- The scale under a compass needle, from which the owner reads a bearing to 2° or better.
- Datum: centre of the compass; zero points to the hinge, +y.
- It lies on a flat brass floor inside a bore of 69 mm.
- At the centre, a post with a collar 4.5 mm across and 0.5 mm high stands on the floor. Above the collar a foot 6.5 mm across holds the card down.
- The needle's tips swing at a radius of up to 32.1 mm, 4.3 mm above the card.
- Seen from above through glass, in room light, for years; dry and indoors.
- The ship's compass look calls for a rose of 32 points.
- 1,500 a year.

Reading to 2° calls for a tick at every degree, just outside the needle's tips. The ticks run from radius 32.4 to 34.1 mm, where one degree is 0.57 mm. With lines 0.15 mm wide, about 0.4 mm of clear card is left between them. Every fifth tick starts further in, at 31.6 mm, and a separate ring marks the tens, so the eye can count.

The disc is 68.6 mm across, 0.2 mm clear of the bore all round. Its 0.5 mm thickness matches the post's collar, and the 4.8 mm hole passes the collar but stays under the foot.

It is card, cut and engraved by laser in one setting, which keeps scale and hole concentric and needs no tooling. The engraving is 0.3 mm deep and leaves 0.2 mm of card. The rose fills the middle out to 22 mm, and a diamond outside it marks zero.

The part in FreeCAD (millimetres):

```python
"""Compass card."""

import FreeCAD as App
import Part
from FreeCAD import Vector
from math import atan2, cos, degrees, dist, radians, sin

CARD_D, CARD_T, LINE_W, LINE_DEPTH = 68.6, 0.5, 0.15, 0.3
DEGREE_R, FIVE_R, TEN_R, TEN_CIRCLES = (32.4, 34.1), 31.6, (28.6, 29.8), (28, 28.6)
ROSE_R, ROSE_IN_R, POINT = 22, 12, 360 / 32
MAIN_POINT, HALF_POINT = (7, 2 * POINT), (ROSE_IN_R, POINT)  # radius and half angle at the foot of a point
NORTH_FOOT, NORTH_WAIST, NORTH_TIP, NORTH_W = 23, 25.3, 27.6, 3.6
CARD_HOLE = 4.8


def polar(r, angle):
    return r * cos(radians(angle)), r * sin(radians(angle))


def tick(radii, angle):
    return [polar(r, angle) for r in radii]


def wedge(foot, half_angle, tip, angle):
    return [polar(foot, angle - half_angle), polar(tip, angle), polar(foot, angle + half_angle)]


CARD_CIRCLES = (DEGREE_R[0], *TEN_CIRCLES, ROSE_R, ROSE_IN_R)
CARD_SCALES = {
    "degrees": (36, [tick(TEN_R, 0), *[tick((DEGREE_R[0] if a % 5 else FIVE_R, DEGREE_R[1]), a) for a in range(10)]]),
    "points": (8, [wedge(*MAIN_POINT, ROSE_R, 0), wedge(*HALF_POINT, ROSE_R, 2 * POINT), *[tick((ROSE_IN_R, ROSE_R), k * POINT) for k in (1, 3)]]),
    "north mark": (1, [[(0, NORTH_FOOT), (NORTH_W / 2, NORTH_WAIST), (0, NORTH_TIP), (-NORTH_W / 2, NORTH_WAIST), (0, NORTH_FOOT)]]),
}
d = CARD_D
hole = CARD_HOLE
circles = CARD_CIRCLES
scales = CARD_SCALES

origin, axis = Vector(0, 0, 0), Vector(0, 0, 1)
floor = Vector(0, 0, CARD_T - LINE_DEPTH)

engraving = []
for r in sorted(circles, reverse=True):
    outer = Part.makeCylinder(r + LINE_W / 2, CARD_T, floor)
    engraving.append(outer.cut(Part.makeCylinder(r - LINE_W / 2, CARD_T, floor)))
for count, lines in scales.values():
    strokes = [(a, b) for line in lines for a, b in zip(line, line[1:])]
    for a, b in strokes:
        stroke = Part.makeBox(dist(a, b), LINE_W, CARD_T, floor - Vector(0, LINE_W / 2, 0))
        stroke = stroke.rotated(origin, axis, degrees(atan2(b[1] - a[1], b[0] - a[0])))
        stroke = stroke.translated(Vector(a[0], a[1], 0))
        engraving += [stroke.rotated(origin, axis, i * 360 / count) for i in range(count)]

card = Part.makeCylinder(d / 2, CARD_T).cut(Part.makeCylinder(hole / 2, CARD_T))
card = card.cut(engraving).removeSplitter()

result = card
Part.show(result)
```
